Last gear of a micro gearmotor; it carries a robot's wheel and turns endlessly. Datum: its axis, z = 0 at the top of the gear beneath.
- Driven by an acetal pinion 6.0 mm away: 7 teeth, module 0.4, 22.5 degrees, up to z 4.25. Reduction 23:7.
- Cover: thrust face at z 4.35, then a 5.1 mm bore up to z 5.85.
- A 1.2 x 13 mm hardened pin turns with it, from z -8.85 to 4.15. Below, it runs in a bearing in the case.
- Wheel: socket for a 21-tooth spline of 4.8 mm, from z 6.25 to its floor at 9.15.
- The wheel's 2 mm thread-forming screw reaches down to z 5.15.
- Loads: 0.147 N m with the wheel held; 10 N knocks sideways at 30 mm radius.
- 12,000 a year.

Teeth, journal and spline must run true to each other, so one mould half forms all three. The material is acetal: 0.147 N m on a 4.6 mm pitch radius is 32 N, and over the 4.15 mm face the teeth bend at nearly 60 MPa, against a yield of about 65.

The 5 mm journal has only a short bore to run in. The steel pin gives the wheel a second bearing far below. It is pressed 0.04 mm tight into a seat about 4 mm deep and stops on its floor. From the other end comes a 1.6 mm pilot for the wheel's screw, which cuts 4 mm of thread. Half a millimetre of acetal stays between the two holes.

The spline's end is tapered to lead the wheel on. There is no stop lug, so the gear turns without end. A ring recess 1.2 mm deep underneath sinks three gates, which let the teeth shrink round.

The model, in CadQuery:

```python
"""Output gear. It has no stop lug, so it turns without end.

Here z = 0 is its own underside, 0.1 above the brief's datum, the top of the gear beneath.
"""

from math import acos, cos, pi, radians, sin, tan
import cadquery as cq

DRAFT = 0.5
SPLINE_TOP = 29.9
COLLAR_Z = 25.1
PIN_D = 1.2
PIN_L = 13
OUTPUT_PIN_Z = 11.9
OUTPUT_SEAT_D = PIN_D - 0.04
LEAD_IN, ROOT_R = 0.3, 0.3  # chamfer of seats, radius of moulded inside corners
MESHES = [(0.2, 9, 47), (0.25, 10, 38), (0.35, 7, 28), (0.4, 7, 23)]
TOOTH_FORMS = [(20, (0.5, 1.35, 0.8), (-0.75, 0.8, 1.2)),
               (22.5, (0.35, 1.3, 0.75), (-0.5, 0.8, 1.15)),
               (25, (0.4, 1.2, 0.55), (-0.74, 0.4, 1.25)),
               (22.5, (0.25, 1.15, 0.4), (-0.25, 0.75, 0.8))]
BACKLASH = 0.04
THRUST_PLAY = 0.1  # at each of the three thrust faces on a pin
OUTPUT_Z, OUTPUT_TOP = 20.85, COLLAR_Z - THRUST_PLAY
WEB_R, WEB_DEEP = (1.8, 3.2), [0.2, 0.4, 0.5, 1.2]  # each gear's underside is recessed between hub and rim, which sinks its gates
JOURNAL_D = 5
JOURNAL_TOP = 26.7
SPLINE_TEETH, SPLINE_D, SPLINE_ROOT_D, SPLINE_LAND = 21, 4.8, 4.3, 0.2  # micro servo spline, 21 teeth
HUB_PILOT_D, HUB_PILOT_END = 1.6, 25.4


def polar(r, angle):
    return r * cos(angle), r * sin(angle)


def gear_sketch(module, teeth, pressure_angle, shift, outside, inside):
    """Involute teeth with fully rounded roots, the first one centred on +x. Inside the base circle a flank runs on radially."""
    alpha, step = radians(pressure_angle), 2 * pi / teeth
    pitch_r = module * teeth / 2
    base_r, tip_r, foot_r = pitch_r * cos(alpha), pitch_r + module * outside, pitch_r - module * inside
    start_r = max(base_r, foot_r)
    thickness = module * (pi / 2 + 2 * shift * tan(alpha)) - BACKLASH / 2

    def on_flank(r, k, hand):
        roll = acos(min(base_r / r, 1))
        return polar(r, k * step + hand * (thickness / (2 * pitch_r) + tan(alpha) - alpha - tan(roll) + roll))

    radii = [start_r + (tip_r - start_r) * (i / 4) ** 2 for i in range(5)]
    gear = cq.Workplane("XY").moveTo(*on_flank(foot_r, 0, -1))
    for k in range(teeth):
        if foot_r < base_r:
            gear = gear.lineTo(*on_flank(base_r, k, -1))
        gear = (
            gear.spline([on_flank(r, k, -1) for r in radii[1:]], includeCurrent=True)
            .lineTo(*on_flank(tip_r, k, 1))
            .spline([on_flank(r, k, 1) for r in radii[-2::-1]], includeCurrent=True)
        )
        if foot_r < base_r:
            gear = gear.lineTo(*on_flank(foot_r, k, 1))
        gear = gear.tangentArcPoint(on_flank(foot_r, k + 1, -1), relative=False)
    return gear.close()


def wheel_sketch(k):
    return gear_sketch(MESHES[k][0], MESHES[k][2], TOOTH_FORMS[k][0], *TOOTH_FORMS[k][2])


def spline_sketch():
    step = 2 * pi / SPLINE_TEETH
    tip, root = SPLINE_LAND / SPLINE_D, step / 2 - SPLINE_LAND / SPLINE_ROOT_D / 2
    tooth = [(SPLINE_ROOT_D, -root), (SPLINE_D, -tip), (SPLINE_D, tip), (SPLINE_ROOT_D, root)]
    points = [polar(d / 2, k * step + angle) for k in range(SPLINE_TEETH) for d, angle in tooth]
    return cq.Workplane("XY").polyline(points).close()


def web_recess(k):
    """The ring between hub and rim in the underside of the wheel of mesh k."""
    hub = cq.Workplane("XY").circle(WEB_R[0]).extrude(WEB_DEEP[k], taper=-6 * DRAFT)
    return (
        cq.Workplane("XY")
        .circle(WEB_R[1])
        .extrude(WEB_DEEP[k], taper=6 * DRAFT)
        .cut(hub)
        .faces(">Z")
        .edges()
        .fillet(ROOT_R / 2)
    )


def output_pin_seat():
    """The seat on whose floor the output pin stops."""
    r, depth = OUTPUT_SEAT_D / 2, OUTPUT_PIN_Z + PIN_L - OUTPUT_Z
    return (
        cq.Workplane("XZ")
        .polyline([(0, 0), (r + LEAD_IN / 2, 0), (r, LEAD_IN), (r, depth), (0, depth)])
        .close()
        .revolve(360, (0, 0), (0, 1))
    )


top = SPLINE_TOP - OUTPUT_Z
wheel_top = OUTPUT_TOP - OUTPUT_Z
tip_r = SPLINE_D / 2 - LEAD_IN

tip_cone = (
    cq.Workplane("XZ")
    .polyline([(0, 0), (tip_r + top, 0), (tip_r, top), (0, top)])
    .close()
    .revolve(360, (0, 0), (0, 1))
)
spline = spline_sketch().extrude(top).intersect(tip_cone)
journal = cq.Workplane("XY").circle(JOURNAL_D / 2).extrude(JOURNAL_TOP - OUTPUT_Z)

gear = (
    wheel_sketch(3)
    .extrude(wheel_top)
    .union(journal)
    .edges(cq.selectors.NearestToPointSelector((0, 0, wheel_top)))
    .fillet(ROOT_R / 2)
    .union(spline)
    .cut(web_recess(3))
    .cut(output_pin_seat())
)

result = (
    gear.union(cq.Workplane("XY"))
    if False
    else cq.Workplane("XY", origin=(0, 0, top))
    .newObject([gear.val()])
    .cskHole(HUB_PILOT_D, HUB_PILOT_D + LEAD_IN, 50, SPLINE_TOP - HUB_PILOT_END)
) if False else (
    gear.faces(">Z")
    .workplane(origin=(0, 0, top))
    .cskHole(HUB_PILOT_D, HUB_PILOT_D + LEAD_IN, 50, SPLINE_TOP - HUB_PILOT_END)
)
```
